A pool cleaner trails a whipping hose, 15 mm outside, that would soon wear through on plaster and tile. Six of these rings keep it off the surface, each turning freely on the hose in a 10.6 mm gap between two fixed sleeves whose facing ends are 25.6 mm across, and each must touch the pool before the sleeves do. They run in chlorinated water and sun, scrape for up to 6 hours a day and must not scratch the pool's finish; 180,000 are needed a year.

The ring has to wear slowly without marking the pool, so I choose TPU, which is tough against scraping and soft beside tile. It must be a polyether grade with a UV stabiliser: polyester TPU breaks down in long contact with water, and unprotected TPU grows brittle in the sun.

It is 10 mm wide, leaving 0.3 mm to each sleeve. The bore is 15.6 mm, 0.3 mm clear of the hose all round. It can therefore roll along the floor and spread its wear round the whole edge.

The outside is a crown, 34 mm at the middle and 26.4 mm at the edges. The middle stands 4.2 mm above the sleeves and touches first.

A solid section would be over 9 mm thick, slow to cool and likely to sink. A groove from each side leaves a 3 mm web between a thin hub and the tread, and puts most of the material where it wears. The mould parts round the middle.

The part in FreeCAD (millimetres):

```python
"""Wear ring."""

import FreeCAD as App
import Part
from FreeCAD import Vector

SWEEP_HOSE = (10, 15)
RING_W = 10
RING_PLAY = 0.3

r, half = SWEEP_HOSE[1] / 2 + RING_PLAY, RING_W / 2
side = [(12.4, half), (12.2, 1.5), (10.2, 1.5), (10, half), (r + 0.1, half)]

points = [(13.2, half)] + side + [(r, 0)] + [(x, -z) for x, z in reversed(side)] + [(13.2, -half)]
arc = Part.Arc(Vector(13.2, 0, -half), Vector(17, 0, 0), Vector(13.2, 0, half)).toShape()
polyline = Part.makePolygon([Vector(x, 0, z) for x, z in points])
profile = Part.Face(Part.Wire([arc] + polyline.Edges))

result = profile.revolve(Vector(0, 0, 0), Vector(0, 0, 1), 360)
Part.show(result)
```
